An operator turns a machine's console by hand on an upright pivot. Between the pivot and its aluminium socket, a plain bearing is wanted that never needs grease.

- Socket: bore 36 mm H7, open at the top.
- Pivot: aluminium stem of 29.92 mm, under a flange of 76 mm that rests on the bearing.
- A stop pin of 8 mm stands up from the socket, 30 mm from the axis.
- A brake screw, M8, enters the socket's side 42 mm below its top.
- Load: 130 N of weight, and 70 N m when someone leans on the desk.
- It must stay in the socket when the pivot is lifted out.
- Workshop dust, 5 to 40 °C. 200 a year.

Acetal runs dry against aluminium, and at 200 a year it is turned from bar, with no mould to pay for.

The sleeve is 30 mm long and ends well above the brake screw. Leaning puts 70 N m on it. As a couple over 20 mm that is 3.5 kN, or about 8 MPa on half the length, which acetal bears for short spells.

A flange of 46 mm, 3 mm thick, carries the weight and keeps the two aluminium faces apart. Its edge stays 3 mm clear of the stop pin.

A press fit holds the bush without glue. The outside is 36.09 mm for a 36 mm bore. Thin plastic passes that squeeze on to its inside, so I turn the bore to 30.09 mm and expect 30.00 once it is pressed in. That leaves 0.08 mm of play for the stem. A 0.5 mm chamfer at the lower end starts it into the socket.

The part in CadQuery (millimetres):

```python
"""Swivel bush."""

import cadquery as cq

PIVOT_D = 30
BUSH_D = 36
BUSH_FLANGE = (46, 3)
BUSH_L = 30

BUSH_TIGHT = 0.09


def bush_profile():
    bore, seat, flange = (PIVOT_D + BUSH_TIGHT) / 2, (BUSH_D + BUSH_TIGHT) / 2, BUSH_FLANGE[0] / 2
    return [(bore, -BUSH_L), (seat - 0.5, -BUSH_L), (seat, 0.5 - BUSH_L), (seat, 0), (flange, 0), (flange, BUSH_FLANGE[1]), (bore, BUSH_FLANGE[1])]


bush = cq.Workplane("XZ").polyline(bush_profile()).close().revolve(360, (0, 0), (0, 1))

result = bush
```
